We need the rear end of a slide-in drone battery, 4,000 a year. It closes the pack, fills the opening in the hull and keeps the pack in. The user must release it with one hand.

Measure x aft and z up from the aircraft's datum, y from its centreline, in mm. The pack's case ends at x 50.6; it is 57 wide, from z 30.6 to 67.1, in two halves that meet at z 48.85. The cells reach x 73 and are 54 wide. A 9 mm power button sits at z 56 on the centreline.

The hull's opening starts at x 50, is 75 wide and runs from z 30.25 to 67.3. On each side the hull has an upright rib up to z 52, its inner edge 34.2 from the centreline and its forward face at x 48.6. A foam seal pushes the pack aft.

The pack weighs 0.55 kg; a 5 g landing pulls with 27 N. The cells call for a flame-retardant enclosure.

A finger and thumb can squeeze two sides at once, so I put a sprung latch in each side wall and mould it in one with the cap. Flame-retardant PC-ABS V0 is tough enough to flex and suits the cells.

Each latch is 12.4 mm tall and 1.6 thick at its root and 22.5 long to the barb. The barb overlaps the hull's rib by 1.0 mm. Bending it clear as it snaps in strains the root by 1.5 × 1.6 × 1.0 / 22.5² = 0.5%. To release it, the fingers press on the grip ribs, 15 mm from the root, which strains it by 3 × 1.6 × 1.0 / (15 × (3 × 22.5 − 15)) = 0.6%. It can repeat both for years. The latches lie in recesses, with three grip ribs on each.

The cap's front edge stops 0.6 mm short of the hull. The pack can be pushed in that far for the barbs to snap over, and the seal then pushes it back against them.

Walls are 1.3 mm, thinned to 1.0 at top and bottom. Short tongues clasp both case halves for welding. A 9 mm hole takes the button.

The part in CadQuery (millimetres):

```python
"""Battery cap. A latch lies in a recess at each side; its barb hooks behind a rib in the lower shell. The pack can go 0.6 further in, and the connector's seal pushes it back."""

from math import copysign, radians, tan
import cadquery as cq

WALL = 1.3  # shells
HALF_W = 37.5
BAY_DOOR_X = 50
PACK_SEAM = 50.6
PACK_HALF_W = 28.5
PACK_Z = (30.6, 67.1)
PACK_WALL = 1
PACK_MID = sum(PACK_Z) / 2
BUTTON_D = 9
BUTTON_Z = 56
LATCH_Z, LATCH_RIB_Y, LATCH_BITE, LATCH_ROOT = (37, 50), 34.2, 1, 71
Z = cq.Vector(0, 0, 1)
SIDE_VIEW = "XZ"  # x and z; its heights run toward -y


def outline(points, plane, height):
    """A closed wire through corners (u, v, blend); each corner is blended over that length."""
    at = [cq.Vector(u, v) for u, v, _ in points]
    corners = []
    for k, p in enumerate(at):
        back, on = at[k - 1] - p, at[(k + 1) % len(at)] - p
        corners.append([p + way.normalized() * min(points[k][2], 0.46 * way.Length) for way in (back, on)])
    first = corners[0][0]
    sketch = cq.Workplane(plane).workplane(offset=height).moveTo(first.x, first.y)
    for k, (start, end) in enumerate(corners):
        if k:
            sketch = sketch.lineTo(start.x, start.y)
        if points[k][2]:
            sketch = sketch.bezier([start, at[k], end])
    return sketch.close().val()


def inset(points, depth):
    """The same corners, moved inward by depth."""
    at = [cq.Vector(u, v) for u, v, _ in points]
    turn = copysign(1, sum(a.cross(b).z for a, b in zip(at, at[1:] + at[:1])))
    moved = []
    for k, p in enumerate(at):
        a, b = (p - at[k - 1]).normalized(), (at[(k + 1) % len(at)] - p).normalized()
        q = p + Z.cross(a + b) * (turn * depth / (1 + a.dot(b)))
        blend = points[k][2]
        moved.append((q.x, q.y, blend and max(blend - turn * depth * a.cross(b).z / (1 + a.dot(b)), 0.3)))
    return moved


def oblong(u0, u1, v0, v1, blend=0):
    return [(u0, v0, blend), (u1, v0, blend), (u1, v1, blend), (u0, v1, blend)]


def prism(points, start, end, draft, plane):
    """The outline lofted from one height to another; it narrows by the draft on its way."""
    last = inset(points, abs(end - start) * tan(radians(draft)))
    return cq.Workplane(obj=cq.Solid.makeLoft([outline(points, plane, start), outline(last, plane, end)], True))


def both_hands(*shapes):
    pair = cq.Workplane()
    for shape in shapes:
        pair = pair.add(shape).add(shape.mirror("XZ"))
    return pair


def battery_cap_body(wall=0):
    """Its top and bottom are as thin as the case."""
    rows = [(PACK_SEAM - wall, 37, 0), (63, 36.8, 0.13), (70.5 - wall * 0.3, 34.6, 0.2), (74.6 - wall * 0.8, 30.6, 0.25), (76 - wall, 27, 1.2 - wall * 0.6)]
    thinner = wall * (1 - PACK_WALL / WALL)
    sections = [outline(inset(oblong(-w, w, PACK_Z[0] + shrink - thinner, PACK_Z[1] - shrink + thinner, 2.4), wall), "YZ", x)
                for x, w, shrink in rows]
    return cq.Workplane(obj=cq.Solid.makeLoft(sections, True))


def latch_recess(floor):
    low, high = LATCH_Z
    return prism(oblong(BAY_DOOR_X - 8, 80, low - 0.8, high + 0.8), -floor, -60, -1, SIDE_VIEW)


def latch_slot():
    """It frees the latch from the wall as far as its root."""
    low, high = LATCH_Z
    return prism(oblong(LATCH_RIB_Y - 2.6, LATCH_RIB_Y + 1, low - 0.7, high + 0.7), LATCH_ROOT, LATCH_ROOT - 6, -0.6, "YZ")


low, high = LATCH_Z
neck, catch = LATCH_RIB_Y - 0.4, BAY_DOOR_X - 1.55
hook = [(LATCH_ROOT + 0.5, neck), (LATCH_ROOT + 0.5, neck - 1.6), (catch - 3.2, neck - 1.3), (catch - 3.2, neck - 0.2), (catch - 0.5, LATCH_RIB_Y + LATCH_BITE),
        (catch, LATCH_RIB_Y + LATCH_BITE), (catch, neck)]

rib = prism(oblong(PACK_HALF_W - 1.05, PACK_HALF_W - 0.05, 25, 70), PACK_SEAM, 78, -0.5, "YZ").intersect(battery_cap_body(WALL / 2))
guide = prism(oblong(PACK_HALF_W - 0.5, PACK_HALF_W + 0.9, PACK_MID - 8, PACK_MID + 8), PACK_SEAM, 78, -0.5, "YZ").intersect(battery_cap_body(WALL / 2))
clasp = prism(oblong(PACK_HALF_W + 0.03, PACK_HALF_W + 0.9, PACK_MID - 8, PACK_MID + 8), PACK_SEAM, PACK_SEAM - 2.5, 2, "YZ")
latch = (
    cq.Workplane("XY").workplane(offset=low).polyline(hook).close().extrude(high - low)
    .intersect(prism(oblong(25, 40, low + 0.3, high - 0.3), LATCH_ROOT + 1, catch - 4, 0.6, "YZ"))
)
grips = [prism(oblong(x - 0.7, x + 0.7, low + 1.5, high - 1.5, 0.5), 0.3 - neck, -HALF_W, 2, SIDE_VIEW) for x in (56 - 2.9, 56, 56 + 2.9)]
button_hole = cq.Workplane("YZ", origin=(73, 0, BUTTON_Z)).circle(BUTTON_D / 2).extrude(5)

result = (
    battery_cap_body()
    .cut(battery_cap_body(WALL), clean=False)
    .union(both_hands(rib), clean=False)
    .union(both_hands(guide, clasp), clean=False)  # clasp both halves
    .cut(both_hands(latch_recess(neck - 0.05), latch_slot()), clean=False)
    .union(both_hands(latch), clean=False)
    .union(both_hands(*grips), clean=False)
    .cut(button_hole, clean=False)
)
```
